Each end of a welding carriage carries a sliding guide arm. Design the piece that holds the arm off the end plate.

Measure y toward the web from the carriage's middle, and heights from the arm's centre line. The end plate has M5 threads at y 21 and 63, height 0. The arm is a flat bar 25 mm high and 6 thick with a lengthwise slot for M6 screws, 16 mm long under the head. In normal use these screws stand at y 8 and 52. For flat torch angles the arm must be able to go 44 mm further out.

An 18 mm wall sensor, 28.5 mm below the centre line, sticks out 16 mm from the end plate; the arm's outer face must stand beyond it. Every extra millimetre keeps the torch further from the wall, though.

The arm's roller pushes back with 100 N. Spatter and grit reach the sliding face. We use 400 a year.

Thickness comes first: 12 mm. With the 6 mm arm on it, the outer face stands 18 mm from the end plate and shelters the sensor's 16 mm by only 2. The M6 screws reach 10 mm into the spacer, so they stop 2 mm short of the end plate.

The arm slides across the outer face, so nothing may project there. The two M5 fixing screws are countersunk.

Three M6 threads go right through, at y 8, 52 and 74. The third is for flat torch angles: moving the near screw from 8 to 74 leaves 52 as the nearest, and the arm's slot can then run 44 mm further out.

A length of 90 mm surrounds all five holes, and 25 mm matches the arm's height for full support. That makes it a sawn piece of 6061-T6 flat bar, drilled in a jig and anodised.

The part in CadQuery (millimetres):

```python
"""Arm spacer."""

import cadquery as cq

CLEARANCE = {3: 3.4, 4: 4.5, 5: 5.5, 6: 6.6}
SUNK_HEAD = {3: 6.72, 4: 8.96, 5: 11.2, 6: 13.44}  # ISO 10642
SPACER_T = 12
SPACER_Y = (-9, 81)
ARM_H = 25
ARM_SCREW_Y = (8, 52)
ARM_SPARE_Y = 74  # with the near screw in this hole the arm goes 44 further out, for work angles under 44 degrees
SPACER_SCREW_Y = (21, 63)

spacer = (
    cq.Workplane("XY", origin=(0, SPACER_Y[0], 0))
    .box(SPACER_T, SPACER_Y[1] - SPACER_Y[0], ARM_H, centered=(False, False, True))
    .copyWorkplane(cq.Workplane("YZ", origin=(SPACER_T, 0, 0)))
    .pushPoints([(y, 0) for y in SPACER_SCREW_Y])
    .cskHole(CLEARANCE[5], SUNK_HEAD[5], 90)
    .pushPoints([(y, 0) for y in (*ARM_SCREW_Y, ARM_SPARE_Y)])
    .hole(6)
)

result = spacer
```
